A pump or vent hose has to be pushed onto the side of a brass needle valve and stay tight under vacuum.

- Hose: thick-walled vacuum rubber, 6.35 mm bore
- Valve: a flat side 16 mm wide, with a socket 8 mm across and 3.5 deep; a 4.5 mm passage goes on behind it
- Joint to the valve: permanent and vacuum-tight, able to bear the hose being pulled off many times
- The valve's own 4 mm seat should remain the narrowest point
- Side pull from the hose: 50 N, 19 mm from the valve's face
- Air, nitrogen and water vapour, at about 60 °C

800 a year, two for each oven.

A hose of 6.35 mm bore needs to be stretched to grip, but must still start easily by hand. The barb therefore has three teeth with 7.6 mm crests, which stretch the bore by about a fifth, and each tapers to 6.4 mm toward the barb's free end.

C360 brass turns well and can be silver-brazed to the brass valve. The 7.9 mm spigot leaves 0.1 mm in the socket for the braze. It is 3 mm long, so the 10 mm collar meets the valve's face before the spigot bottoms.

The bore is 4.5 mm, wider than the valve's seat, so the barb doesn't throttle the flow. Side pull is worst at the foot of the 7 mm neck: 50 × 17 / 28 = 30 MPa, which brass bears even after the heat of brazing.

The model, in build123d:

```python
"""Hose barb. For 1/4 inch vacuum hose; silver-brazed into the valve's side. Origin: its shoulder."""

from build123d import *

RUN = 0.1
BARB_D = 7.6
BARB_ROOT = 6.4
BARB_BORE = 4.5
BARB_L = 15
BARB_NECK = 4
BARB_NECK_D = 7
BARB_COLLAR_D = 10
BARB_SOCKET_D = 8
BARB_SPIGOT = 3


def half_section(*points):
    """Radii and heights of a round piece, to revolve about z."""
    return Face(Wire.make_polygon([(r, 0, z) for r, z in points]))


BARB_TEETH = [p for k in range(3) for p in ((BARB_D / 2, BARB_NECK + k * BARB_L / 3), (BARB_ROOT / 2, BARB_NECK + (k + 1) * BARB_L / 3))]
BARB_FOOT = [((BARB_SOCKET_D - RUN) / 2, -BARB_SPIGOT), ((BARB_SOCKET_D - RUN) / 2, 0), (BARB_COLLAR_D / 2, 0), (BARB_COLLAR_D / 2, BARB_NECK / 2)]

with BuildPart() as barb:
    revolve(half_section((0, -BARB_SPIGOT), *BARB_FOOT, (BARB_NECK_D / 2, BARB_NECK / 2), (BARB_NECK_D / 2, BARB_NECK), *BARB_TEETH, (0, BARB_NECK + BARB_L)))
    Hole(BARB_BORE / 2)

result = barb.part
```
